Five arms carry sheets in front of a shear's blade; the right-hand one also holds the squaring fence, and must bear an operator leaning 800 N on its end cap, 1148 mm before the cutting edge. From that edge and sheet level, in mm: the deck's top is 30 down, 10 thick, and ends at 437; an 8 mm dowel stands 5 proud at 80, with an M6 thread at 70, 14 inboard of it; a flat clip with an M8 screw at 462 grips the deck's lip; the fence lies 30 outboard of the dowel on six M6 screws, 12 down, from 457.5 to 1032.5, and an M8 screw at 225, 20 down, draws the arm outboard against two M10 screws that push on the fence at 105 and 345. The cap, 28 long, has M5 screws 31 apart, 25 down; a sliding stop needs a T-slot 10, a scale a 20 x 1 recess. The bed plate starts at 41; 60 a year.

Leaning on the tip makes the arm a cantilever of 711 mm beyond the deck's lip. There it is 60 mm wide and 30 mm high, less T-slot and scale recess, and sees 800 x 711 / 7,400 = 77 N/mm². S235 carries that about three times over.

It is sawn from bright flat bar, stress-relieved, since drawn bar bows when a slot is cut along one side, and milled.

- **Step at the lip:** in front of the deck the arm is 40 mm high, so its underside is level with the deck's, and one flat clip grips both.
- **Tail screw:** it holds 800 x 711 / 367 = 1.55 kN. Its head lies 1 mm under the T-slot's floor, so the stop slides over it.
- **Dowel hole:** 8.1 mm wide and near the blade, it is the pivot about which the arm is squared.
- **Side holes:** the fence's threads and the draw screw's enter the outboard face. The T-slot lies 14 mm inboard of the middle, clear of them, and the scale 14 mm outboard.

CAD program (build123d, mm):

```python
"""Right squaring arm.

In the result x = 0 is the arm's middle, with +x outboard; y = 0 is the cutting edge, with the operator toward -y;
z = 0 is the floor, 920 below sheet level.
"""

from functools import cache
from build123d import *

PX = (1, 0, 0)
PY = (0, 1, 0)
PZ = (0, 0, 1)
ORIGIN = (0, 0, 0)
CUT = Mode.SUBTRACT


def spaced(count, pitch):
    return [(k - (count - 1) / 2) * pitch for k in range(count)]


CLEAR = {3: 3.4, 4: 4.5, 5: 5.5, 6: 6.6, 8: 9, 10: 11, 12: 13.5}
HEAD = {4: 7, 5: 8.5, 6: 10, 8: 13, 10: 16, 12: 18}
COUNTERBORE = {m: m + 1 for m in HEAD}  # depth
TABLE_Z, DECK_Z, DECK_T = 920, 890, 10
LIP_Y = -437
BED_Y = -41
ARM_W = 60
ARM_TIP = -1120
ARM_END = BED_Y - 1
ARM_Z = DECK_Z - DECK_T
SLOT_X = (14, 14, 14, 14, -14)
SLOT_W, SLOT_ROOM, SLOT_FLOOR, SLOT_ROOF = 10, 16, TABLE_Z - 17, TABLE_Z - 10  # T-slot 10, DIN 650
DOWEL_Y = -80
DOWEL_PROUD = 5
ARM_SCREW_Y, ARM_SCREW_Z, ARM_SCREW_ROOM = -70, SLOT_FLOOR - COUNTERBORE[6], 11.5  # holds the arm's tail down against a load on its tip; sunk under the slot's floor, so that the stop slides over it
CLIP_Y = -462
END_CAP_HOLES = [(x, 895) for x in spaced(2, 31)]
FENCE_HOLES = [(y - 745, 908) for y in spaced(6, 115)]
DRAW_SCREW = (-225, 900)  # it pulls the squaring arm against the two screws that push
SCALE_W, SCALE_T = 20, 1


def at(place, way=PZ, across=None):
    """A place whose z points that way."""
    return Location(Plane(origin=place, x_dir=across, z_dir=way))


def row(places, way=PZ, across=None):
    return [at(place, way, across) for place in places]


def bar(x0, x1, y0, y1, z0, z1, mode=Mode.ADD, frame=Pos()):
    with Locations(frame * Pos((x0 + x1) / 2, (y0 + y1) / 2, (z0 + z1) / 2)):
        Box(abs(x1 - x0), abs(y1 - y0), abs(z1 - z0), mode=mode)


def boss(d, length, places=(ORIGIN,), way=PZ, mode=Mode.ADD):
    with Locations(*row(places, way)):
        Cylinder(d / 2, length, align=(Align.CENTER, Align.CENTER, Align.MIN), mode=mode)


def drill(d, depth, places=(ORIGIN,), way=PZ):
    boss(d, depth, places, way, CUT)


def outline(plane, corners):
    """A sketch through corners (u, v) or (u, v, radius)."""
    with BuildSketch(plane) as sketch:
        with BuildLine():
            Polyline(*[corner[:2] for corner in corners], close=True)
        make_face()
        for u, v, radius in (corner for corner in corners if len(corner) == 3):
            fillet(sketch.vertices().sort_by_distance((u, v, 0))[0], radius)
    return sketch.sketch


def along_x(corners, x0, x1, mode=Mode.ADD):
    extrude(outline(Plane.YZ.offset(x0), corners), x1 - x0, dir=PX, mode=mode)


@cache
def make_support_arm():
    x = SLOT_X[0]
    with BuildPart() as p:
        along_x([(ARM_TIP, ARM_Z), (LIP_Y - 1, ARM_Z), (LIP_Y - 1, DECK_Z), (ARM_END, DECK_Z), (ARM_END, TABLE_Z), (ARM_TIP, TABLE_Z)], -ARM_W / 2, ARM_W / 2)
        bar(x - SLOT_W / 2, x + SLOT_W / 2, ARM_TIP, ARM_END, SLOT_ROOF, TABLE_Z, CUT)  # T-slot 10, DIN 650
        bar(x - SLOT_ROOM / 2, x + SLOT_ROOM / 2, ARM_TIP, ARM_END, SLOT_FLOOR, SLOT_ROOF, CUT)
        bar(-x - SCALE_W / 2, -x + SCALE_W / 2, ARM_TIP, ARM_END, TABLE_Z - SCALE_T, TABLE_Z, CUT)
        drill(8.1, DOWEL_PROUD + 2, [(0, DOWEL_Y, DECK_Z)])
        drill(CLEAR[6], ARM_SCREW_Z - DECK_Z, [(x, ARM_SCREW_Y, DECK_Z)])
        drill(ARM_SCREW_ROOM, TABLE_Z - ARM_SCREW_Z, [(x, ARM_SCREW_Y, ARM_SCREW_Z)])
        drill(8, 18, [(0, CLIP_Y, ARM_Z)])
        drill(5, 16, [(x, ARM_TIP, z) for x, z in END_CAP_HOLES], PY)
    return p.part


def make_left_squaring_arm():
    with BuildPart() as p:
        add(make_support_arm())
        drill(6, 18, [(-ARM_W / 2, *hole) for hole in FENCE_HOLES], PX)
        drill(8, 22, [(-ARM_W / 2, *DRAW_SCREW)], PX)
    return p.part


piece = make_left_squaring_arm()

with BuildPart() as p:
    add(piece)
    mirror(about=Plane.YZ, mode=Mode.REPLACE)

result = p.part
```
